- Four of these in each drive cover join an ABS lid to an ABS pod. Each centres the lid and takes one of its screws.
- Datum: the pod's rim, at its inner wall. Below the rim the wall leans inward by 1°. Two of the four places are on a curve of 104.5 mm radius.
- At the rim the lid's inner wall stands 0.3 mm outside the pod's. It leans inward by 1° going up, to the lid's inner top face 33 mm above the rim.
- The screw is a countersunk M3 × 10. It comes straight down through the 3 mm lid, 9.5 mm in from the pod's wall.
- The lid comes off for service, so the thread must last.
- 3,600 a year, with no tool to pay for.

With no tool allowed, the block is a plain profile milled from ABS, the same plastic as pod and lid, so it bonds well and expands with them.

It laps 25 mm down the pod's wall, and its back follows the wall's 1° lean for an even layer of adhesive. At 16 mm wide, a flat back stands only 8² / (2 × 104.5) = 0.3 mm off the curved wall, which the adhesive fills.

Above the rim the back slopes away by 2 mm over its 33 mm height. The lid finds its way over the slope and ends with about 0.3 mm of play at the rim. The top face carries the lid at the screw.

A 4 mm hole, 9 mm deep, takes an M3 insert pressed in hot, since a thread cut in ABS would wear. The block is about 15 mm thick there, and its foot tapers to about 8 mm.

The part in FreeCAD (millimetres):

```python
"""Lid block. Bonded inside the pod's rim; it centres the lid and takes one of its screws."""

import math
import FreeCAD as App
import Part
from FreeCAD import Vector

DRAFT_ANGLE = 1
DRAFT = math.tan(math.radians(DRAFT_ANGLE))
POD_WALL = 3
LID_H = 36
BLOCK_W, BLOCK_T, BLOCK_LAP, BLOCK_SCREW = 16, 17, 25, 9.5
HOLE_D, HOLE_DEPTH = 4, 9

profile = [
    (BLOCK_LAP * DRAFT, -BLOCK_LAP),
    (BLOCK_T / 2, -BLOCK_LAP),
    (BLOCK_T, 0),
    (BLOCK_T, LID_H - POD_WALL),
    (2, LID_H - POD_WALL),
    (0, 0),
]
points = [Vector(x, -BLOCK_W / 2, z) for x, z in profile]
post = Part.Face(Part.makePolygon(points + points[:1])).extrude(Vector(0, BLOCK_W, 0))

hole = Part.makeCylinder(HOLE_D / 2, HOLE_DEPTH, Vector(BLOCK_SCREW, 0, LID_H - POD_WALL), Vector(0, 0, -1))

result = post.cut(hole)
Part.show(result)
```
